- It sits near the end of a gym machine's cable and stops that end from being drawn into the machine.
- Datum: the cable's axis.
- Cable: 5 mm, jacketed; it runs through the part.
- Machine side: a steel washer, 44 mm across, 4 mm thick, bore 13.5 mm. It must stay on the part when the cable is pulled out, and its outer face must lie free to land on steel.
- Handle side: a washer 22 mm across and 2 mm thick, backed by the cable's swaged end.
- Load: 1,450 N squeezes the part between both washers whenever the other station is used.
- It lands at the end of each set and should do so softly and quietly. Users may touch it.
- Two per machine, 4,000 a year.

Landing softly and carrying 1,450 N pull in opposite directions. Rubber of 90 Shore A is a compromise, hard enough for the load, and the steel washer does the bearing on the machine.

The body is a 38 mm ball, cut flat 14 mm from its centre. The flat is 25.7 mm across and carries the washer at about 4 MPa. A spigot, 14.1 mm across and 4 mm long, is pressed into the washer's 13.5 mm bore and holds it. It is as long as the washer is thick, so the steel still lands flat.

The bore is 5.5 mm, free on the cable. The round side beds down on the small washer under load. How far it gives, and whether it creeps, has to be tested.

The ball is compression-moulded and parted at its equator, so both halves draw from the mould without undercuts.

CAD program (FreeCAD, mm):

```python
"""Ball stop."""

import FreeCAD as App
import Part
from FreeCAD import Vector

STRETCH = 0.6  # the spigot is this much over the steel washer's bore
STOP_WASHER_BORE = 13.5
STOP_WASHER = 4
BALL_D, BALL_BORE, BALL_FLAT = 38, 5.5, 14  # a small washer lies between the ball and the swage

flat = Vector(0, 0, BALL_FLAT)

above = Part.makeBox(BALL_D, BALL_D, BALL_D, flat - Vector(BALL_D / 2, BALL_D / 2, 0))
spigot = Part.makeCylinder((STOP_WASHER_BORE + STRETCH) / 2, STOP_WASHER, flat)
bore = Part.makeCylinder(BALL_BORE / 2, 2 * BALL_D, Vector(0, 0, -BALL_D))

ball = Part.makeSphere(BALL_D / 2).cut(above).fuse(spigot).removeSplitter().cut(bore)

result = ball
Part.show(result)
```
